A pneumatic actuator has a spare M5 air port on each side, and this part shuts it until a user wants it.

- Port: M5 × 0.8 with 5.5 mm of thread, in a flat seat 8.5 mm across.
- Under the head lies a sealing washer, 7.8 mm across and 0.5 mm thick.
- A pipe fitting inside crosses the hole 4.5 mm below the seat and must not be touched.
- Pressure: 0.6 MPa.
- Users remove it on the machine with common hand tools.
- It may stand out 5 mm from the seat, washer included.
- Two per actuator, so 40,000 a year.
- Indoor air; it must not rust.

At 40,000 a year a small headed and threaded part belongs on a cold header. C10C steel is headed in two blows and trimmed to a hexagon, and the thread is rolled from a 4.48 mm shank. Nickel plating keeps rust off.

The load is small: 0.6 MPa over the whole washer is 0.6 × π × 7.8² / 4 = 29 N. The fitting inside sets the length. A 4.7 mm shank on a 0.5 mm washer ends 4.2 mm below the seat, 0.3 short of the fitting.

The hexagon is 7 mm across flats and 8.1 across corners, so it covers the washer to within 0.4 mm of its edge and still drops into the 8.5 mm seat. The head is 2.8 mm high and stands out 3.3 with the washer. A slot 1 mm wide and 1.2 deep lets a screwdriver do the job as well as a spanner.

CAD program (FreeCAD, mm):

```python
"""Side plug: z = 0 is under its head, which the washer holds 0.5 above the seat."""

import math

import FreeCAD as App
import Part
from FreeCAD import Vector

M5 = (5, 0.8, 4.2)
lead_in = 0.5
plug_af, plug_head, plug_shank, plug_slot_w, plug_slot_depth = 7, 2.8, 4.7, 1, 1.2  # its tip stops 0.3 short of the pipe fitting inside
plug_blank_d = M5[0] - 0.65 * M5[1]  # the shank before its thread is rolled

# Hexagonal head with a chamfered top
corner_r = plug_af / 2 / math.cos(math.radians(30))
corners = [Vector(corner_r * math.cos(math.radians(60 * i)), corner_r * math.sin(math.radians(60 * i)), 0)
           for i in range(6)]
hexagon = Part.Face(Part.makePolygon(corners + [corners[0]]))
head = hexagon.extrude(Vector(0, 0, plug_head))
head_round = Part.makeCylinder(4.1, plug_head - 0.4).fuse(
    Part.makeCone(4.1, 3.4, 0.4, Vector(0, 0, plug_head - 0.4)))
head = head.common(head_round)

# Shank: plain neck, thread and lead-in
neck = Part.makeCylinder(plug_blank_d / 2, M5[1], Vector(0, 0, -M5[1]))
thread = Part.makeCylinder(M5[0] / 2, plug_shank - lead_in - M5[1], Vector(0, 0, lead_in - plug_shank))
tip = Part.makeCone(M5[0] / 2 - lead_in, M5[0] / 2, lead_in, Vector(0, 0, -plug_shank))
plug = head.multiFuse([neck, thread, tip]).removeSplitter()

# Screwdriver slot
slot = Part.makeBox(2 * plug_af, plug_slot_w, plug_slot_depth,
                    Vector(-plug_af, -plug_slot_w / 2, plug_head - plug_slot_depth))
plug = plug.cut(slot).removeSplitter()

result = plug
Part.show(result)
```
